On a spray tool, a block of valves and the outer nozzle's angle are mounted to the side of a 20 mm slotted rail, and a backing plate between them and the rail gives both a flat seat. Three M5 bolts pass through the rail's slot, 6 mm wide, at 0, 48 and 90 mm; measured from the first, the valve block (160 g) reaches from -12 to 60 mm along the rail and from 20 mm below to 16 mm above the bolts. The nozzle's angle, at the third bolt, is 20 mm wide and reaches from 16 mm below to 12 mm above; another part ends at -27.5 mm. The plate is wetted by herbicide all day, its bolts must stay tight, and five are needed a year.

Constant spray rules out wood boards, so the plate is 10 mm HDPE, cut with its holes and seats on a router.

HDPE creeps under a tight bolt. Each hole is therefore 7 mm wide for a steel sleeve as long as the plate is thick, and the bolt clamps steel. On a 6 mm slot, a bare 7 mm sleeve would rest on only 0.5 mm to each side. So the sleeves have 15 mm flanges that bridge the slot, sunk into 15.2 mm seats, 1.2 mm deep, on the rail's side.

The plate is 147.5 mm long and starts 26.5 mm before the first bolt, clear of the neighbour. Its lower edge follows the rail's, 10 mm below the bolts, where the valve block overhangs it by 10 mm, and drops to 26 mm at the far end, where it backs the whole leg of the nozzle's angle.

CAD program (CadQuery, mm):

```python
"""Bracket. The first bolt is at x = 60, y = -35, and the plate lies against the rail at z = 0."""

import cadquery as cq

BOARD = 10  # thickness of the polyethylene sheet
PLAY = 0.1
PROFILE = 20
ADAPTER = 25
ADAPTER_D = 67
BODY_RAIL_TOP = -ADAPTER - PROFILE
BRACKET_Y, BRACKET_TOP, BRACKET_BOLT_Y = (ADAPTER_D / 2, 181), (-5, -17), (60, 108)  # near and far end
BRACKET_TAB = (112, 140, -61)  # its far end hangs below the rail: from x, full depth from x, y
LIMITER_D, LIMITER_FLANGE = 7, (15, 1.2)
CARRIER_NOZZLE_Y = 150


def bracket_blank():
    """x runs along the rail, and y up."""
    (near, far), (start, deep, low) = BRACKET_Y, BRACKET_TAB
    blank = (
        cq.Workplane("XY")
        .polyline([
            (near, BODY_RAIL_TOP),
            (start, BODY_RAIL_TOP),
            (deep, low),
            (far, low),
            (far, BRACKET_TOP[1]),
            (near, BRACKET_TOP[0]),
        ])
        .close()
        .extrude(BOARD)
    )
    corners = [
        (start, BODY_RAIL_TOP, 15),
        (deep, low, 10),
        (far, low, 6),
        (far, BRACKET_TOP[1], 4),
    ]
    for x, y, radius in corners:
        blank = blank.edges(cq.selectors.NearestToPointSelector((x, y, BOARD / 2))).fillet(radius)
    return blank


holes = [(x, -ADAPTER - PROFILE / 2) for x in (*BRACKET_BOLT_Y, CARRIER_NOZZLE_Y)]

result = (
    bracket_blank()
    .pushPoints(holes)
    .circle(LIMITER_D / 2)
    .cutBlind(BOARD)
    .pushPoints(holes)
    .circle(LIMITER_FLANGE[0] / 2 + PLAY)
    .cutBlind(LIMITER_FLANGE[1])
)
```
